- The top abutment of a vehicle's air spring: the spring pushes up against it, and three columns hold it down.
- Datum: the spring's axis, with x outboard.
- The spring's M30 inlet stud comes up on the axis and is held by a nut from above. The spring acts over about 245 mm diameter, with 26 kN at rest and 65 kN in a hard bump.
- The columns are 50 mm thick, at 185 mm radius, at 60°, 180° and 300° from x. Each has an M20 thread in its end.
- A shock absorber's M12 stem comes up at x 190.
- Splashed with mud and spray. 160 a year.

The load is simple, so a flat plate will do, if it is thick enough in bending. I cut it through the axis, beside one column. In a hard bump that column holds 21.7 kN at 185 mm, and half the spring pushes back with 32.5 kN at 52 mm. That leaves 2.3 kN m. The section is 315 mm wide without the stud's hole; at 25 mm thick it has 33 cm³ and sees 71 MPa. S355 has ample reserve for repeated bumps.

The outline runs round the three columns with 50 mm corners and bulges out to an ear of 45 mm radius for the shock absorber. It is laser-cut, and the holes are drilled: 31 mm for the stud, 22 mm for the column screws, 13.5 mm for the stem. Clearance holes are enough, because the screws clamp the plate flat on the column ends and it needn't locate anything closely.

The part in CadQuery (millimetres):

```python
"""Spring crown."""

from math import acos, atan2, cos, hypot, radians, sin
import cadquery as cq

CLEAR = {3: 3.4, 6: 6.6, 8: 9, 10: 11, 12: 13.5, 16: 17.5, 20: 22}  # ISO 273, medium
COLUMN_R = 185
PLATE_T = 25
PLATE_CORNER = 50
COLUMNS = [(COLUMN_R * cos(radians(a)), COLUMN_R * sin(radians(a))) for a in (60, 180, 300)]
AIR_STUD_D = 30
DAMPER_X = 190


def belt(*circles):
    """The outline that runs anticlockwise round circles (x, y, r); a negative r is a hollow, 0 a sharp corner."""
    runs = []
    for (x0, y0, r0), (x1, y1, r1) in zip(circles, circles[1:] + circles[:1]):
        a = atan2(y1 - y0, x1 - x0) - acos((r0 - r1) / hypot(x1 - x0, y1 - y0))
        runs.append(((x0 + r0 * cos(a), y0 + r0 * sin(a)), (x1 + r1 * cos(a), y1 + r1 * sin(a))))
    outline = cq.Workplane("XY").moveTo(*runs[0][0])
    for (_, b), (c, _) in zip(runs, runs[1:] + runs[:1]):
        outline = outline.lineTo(*b)
        if hypot(c[0] - b[0], c[1] - b[1]) > 1e-6:
            outline = outline.tangentArcPoint(c, relative=False)
    return outline.close()


def column_plate(front=(-10, 20, 135), outboard=(DAMPER_X, 0, 45)):
    """The outline round the three columns, with a bulge on either side of the inboard one and an ear for the shock absorber."""
    a, b, c = [(x, y, PLATE_CORNER) for x, y in COLUMNS]
    return belt(a, front, b, (-10, -20, 135), c, outboard)


def make_spring_crown():
    return (
        column_plate()
        .extrude(PLATE_T)
        .faces(">Z")
        .workplane(origin=(0, 0, 0))
        .pushPoints([(0, 0)])
        .hole(AIR_STUD_D + 1)  # the air spring's inlet stud
        .pushPoints([(DAMPER_X, 0)])
        .hole(CLEAR[12])
        .pushPoints(COLUMNS)
        .hole(CLEAR[20])
    )


result = make_spring_crown()
```
